- Clamps the inner ring of a crossed-roller bearing onto a sleeve in a robot's wrist.
- Datum: the bearing's end face, z = 0; the free room lies toward +z.
- Bearing: inner ring from Ø80 to Ø86, outer ring from Ø90. The outer ring turns and must not be touched.
- Sleeve: bore Ø65. It ends 0.1 mm short of the datum and has twelve M3 threads on a 72.4 mm circle.
- A thin gear cup of Ø63.1 turns inside the sleeve.
- A turning floor lies at z = 5.5 mm, in a bore of Ø91. Screw heads must clear it too.
- Load on the bearing: 600 N of thrust and 135 N m of tilting moment. Greased and sealed.
- 300 a year.

The ring lives in a 5.5 mm gap between parts that turn, so every size comes from a clearance. Outside it is 85 mm: that covers 2.5 mm of the bearing's inner ring and stays 2.5 mm off the outer one. Its bore is 65 mm, like the sleeve's, and clears the gear cup by 0.95 mm all round.

It is 3 mm thick. With button heads of 1.65 mm the stack comes to 4.65 mm and leaves 0.85 mm to the floor. The sleeve ends 0.1 mm short, so the flat ring presses on the bearing before it can touch the sleeve.

Tilting presses on the ring at the bearing's bore with up to 4 × 135 / (12 × 0.080) = 560 N for each screw, and thrust adds 50 N. The screws sit inside that circle, so tightening tips the thin ring until its inner edge, at a radius of 32.8 mm, rests on the sleeve. By that lever the most loaded screw needs 610 × (40 - 32.8) / (36.2 - 32.8) = 1300 N. Tightened to 1.2 N m, an M3 of class 10.9 gives about 2000 N and keeps the bearing clamped. I turn the ring from C45 hollow bar, drill twelve 3.4 mm holes in a jig and blacken it.

The model, in build123d:

```python
"""J5 clamp ring. Here the bearing's end face lies at z = 50.5 and the free room toward -z; the brief's z is 50.5 minus this one."""

import math
from typing import NamedTuple
from build123d import *

J5_BEARING_AT = 50.5
J5_SHOULDERS = (85, 91)
J5_RING_THICK = 3
J5_RING_BOLT_R = 36.2
J5_CUP_D = 63.5
SCREW = {3: (5.5, 2.5, 0.5, 3.4, 6.5), 4: (7, 3, 0.7, 4.5, 8), 5: (8.5, 4, 0.8, 5.5, 10), 6: (10, 5, 1, 6.6, 11), 8: (13, 6, 1.25, 9, 15), 10: (16, 8, 1.5, 11, 18), 12: (18, 10, 1.75, 13.5, 20), 16: (24, 14, 2, 17.5, 26)}


def down(z, x=0, y=0):
    return Plane((x, y, z), (1, 0, 0), (0, 0, -1))


def polar(r, angle):
    return r * math.cos(math.radians(angle)), r * math.sin(math.radians(angle))


def ring(r, count, start=0):
    return [polar(r, start + 360 * k / count) for k in range(count)]


def outline(points):
    """A face through (u, v) corners. A third number rounds that corner; "arc" makes the point the middle of an arc."""
    edges, points = [], list(points)
    for k, point in enumerate(points):
        before, after = points[k - 1], points[(k + 1) % len(points)]
        if point[-1] == "arc":
            edges.append(Edge.make_three_point_arc(before[:2], point[:2], after[:2]))
        elif after[-1] != "arc":
            edges.append(Edge.make_line(point[:2], after[:2]))
    face = Face(Wire(edges))
    for point in points:
        if len(point) == 3 and point[2] != "arc":
            face = face.fillet_2d(point[2], [face.vertices().sort_by_distance(point[:2])[0]])
    return face if face.normal_at().Z > 0 else -face


def turned(profile, plane=Plane.XY, mode=Mode.ADD):
    """Revolves a profile of (radius, height) about a plane's normal, in the part that is being built."""
    revolve(plane * (Plane.XZ * outline(profile)), Axis(plane.origin, plane.z_dir), mode=mode)


def band(inner, outer, z0, z1):
    return [(inner / 2, z0), (outer / 2, z0), (outer / 2, z1), (inner / 2, z1)]


class Cut(NamedTuple):
    """A machined feature. Its plane faces the tool; it goes depth below the plane and clears what stands up to above over it."""
    kind: str
    name: str
    plane: Plane
    at: tuple = ((0, 0),)
    d: float = 0
    depth: float = 0
    above: float = 0
    inner: float = 0
    lead: float = 0
    pitch: float = 0
    drill_depth: float = 0
    sketch: Face = None
    tool: float = 0


def drilled(name, plane, at, d, depth, above=0):
    return Cut("drill", name, plane, tuple(at), d, depth, above)


def sunk(name, plane, at, d, depth=0, above=0):
    """A counterbore or spot face with a flat floor."""
    return Cut("sink", name, plane, tuple(at), d, depth, above)


def screw_seats(name, plane, at, d, grip, sink=0, above=0):
    """Clearance holes under heads that lie sink below the plane."""
    return [drilled(name, plane, at, SCREW[d][3], sink + grip + 1, above), *([sunk(name + " heads", plane, at, SCREW[d][4], sink, above)] if sink or above else [])]


def tap_drill(cut):
    return round(round((cut.d - cut.pitch) * 20) / 20, 2) if cut.kind == "tap" else cut.d - 0.2


def removed(cut):
    """The solids that a feature takes away."""
    if cut.sketch:
        return [Solid.extrude(cut.plane.offset(-cut.depth) * face, cut.plane.z_dir * (cut.depth + cut.above)) for face in cut.sketch.faces()]
    r, top, point = cut.d / 2, cut.above, math.tan(math.radians(20))
    if cut.kind == "drill":
        profile = [(0, top), (0, -cut.depth - r * point), (r, -cut.depth), (r, top)]
    elif cut.kind in ("tap", "ream"):
        core = tap_drill(cut) / 2
        unfinished = [(core, -cut.depth)] if cut.drill_depth != cut.depth else []
        profile = [(0, 0), (0, -cut.drill_depth - core * point), (core, -cut.drill_depth), *unfinished, (r, -cut.depth), (r, 0)]
    else:
        inner = cut.inner / 2
        mouth = [(r, -cut.lead), (r + cut.lead, 0)] if cut.lead else [(r, top)]
        profile = [(inner, top), (inner, -cut.depth), (r, -cut.depth), *mouth, *([(r + cut.lead, top)] if cut.lead and top else [])]
    shape = Solid.revolve(Plane.XZ * outline(profile), 360, Axis.Z)
    return [cut.plane.location * Pos(u, v) * shape for u, v in cut.at]


def machine(cuts):
    """Takes the features out of the part that is being built."""
    for cut in cuts:
        add(removed(cut), mode=Mode.SUBTRACT, clean=False)


J5_RING_SCREWS = ring(J5_RING_BOLT_R, 12)


class Spun(NamedTuple):
    """A turned blank along z: steps of (diameter, from, to) outside and inside, from low z to high, and grooves of the same form with the diameter that they are cut from."""
    outside: list
    inside: list
    grooves: tuple = ()
    lead: float = 0.5


def contour(steps, lead, way):
    """The corners along a row of steps, with a chamfer on each corner that stands proud; way is 1 outside and -1 inside."""
    points = []
    for k, (d, z0, z1) in enumerate(steps):
        for z, into, other in ((z0, 1, steps[k - 1][0] if k else None), (z1, -1, steps[k + 1][0] if k + 1 < len(steps) else None)):
            proud = other is None or way * (d - other) > 2.5 * lead
            points += [(d / 2 - way * lead, z), (d / 2, z + into * lead)][::into] if proud and d >= 10 else [(d / 2, z)]
    return points


def spin(blank):
    inside = contour(blank.inside, blank.lead, -1) if blank.inside else [(0, blank.outside[0][1]), (0, blank.outside[-1][2])]
    turned(contour(blank.outside, blank.lead, 1) + inside[::-1])
    for d, z0, z1, wall in blank.grooves:
        turned(band(*sorted((d, wall + math.copysign(1, wall - d))), z0, z1), mode=Mode.SUBTRACT)


def steps(start, *pairs):
    """(diameter, end) after (diameter, end), from start."""
    return [(d, z0, z1) for (d, z1), z0 in zip(pairs, (start, *(p[1] for p in pairs)))]


J5_RING_AT = J5_BEARING_AT - J5_RING_THICK
J5_RING = Spun(steps(J5_RING_AT, (J5_SHOULDERS[0], J5_BEARING_AT)), steps(J5_RING_AT, (J5_CUP_D + 1.5, J5_BEARING_AT)), lead=0.3)


def j5_clamp_ring_cuts():
    return screw_seats("screws", down(J5_RING_AT), J5_RING_SCREWS, 3, J5_RING_THICK)


blank = J5_RING
cuts = j5_clamp_ring_cuts()

with BuildPart() as part:
    spin(blank)
    machine(cuts)

result = part.part
```
